An arm is needed to carry a pallet hook's toe from a turning shaft, 48 times a year. With the shaft's axis as datum, the arm starts in a radial socket of 20.3 mm diameter, whose floor is 18 mm out in a stainless hub of 30 mm radius, and ends 716 mm along the socket's direction and 172 mm to its side, pointing 32° toward that side, where it receives a toe's tang of 12 × 6 mm section and 20 mm length. The shaft puts 51 N m into it, or 102 N m if the neighbouring hook finds no hold, and a similar arm crosses in a plane only 30 mm away.

The start and end directions differ by 32°, so two straight legs and one bend are enough. Their centre lines measure 440 and 325 mm to the corner, and the bend has 100 mm radius.

I choose 304 tube of 20 × 3 mm, which welds to the stainless hub. It fills the socket, and its 14 mm bore takes the tang, whose diagonal is 13.4 mm. The crossing arm passes with 10 mm to spare.

At the hub's rim the moment is about 96 % of that at the shaft: 49,000 / 597 = 82 MPa, or 164 MPa when its neighbour finds no hold. Annealed 304 yields at about 205 MPa. The arm weighs about 0.9 kg, and that matters because the drive has to lift it into its folded place.

CAD program (build123d, mm):

```python
"""Hook arm. Bent tube; the origin is the shaft's axis."""

import math
from build123d import *

SOCKET_R = 18
ARM_D = 20
ARM_WALL = 3
ARM_LEGS = (440, 325)
ARM_BEND = 32
ARM_R = 100
ARM_TANGENT = ARM_R * math.tan(math.radians(ARM_BEND / 2))

with BuildPart() as arm:
    with BuildLine():
        upper = Line((SOCKET_R, 0), (ARM_LEGS[0] - ARM_TANGENT, 0))
        knee = JernArc(upper @ 1, upper % 1, ARM_R, ARM_BEND)
        PolarLine(knee @ 1, ARM_LEGS[1] - ARM_TANGENT, ARM_BEND)
    with BuildSketch(Plane.YZ.offset(SOCKET_R)):
        Circle(ARM_D / 2)
        Circle(ARM_D / 2 - ARM_WALL, mode=Mode.SUBTRACT)
    sweep()

result = arm.part
```
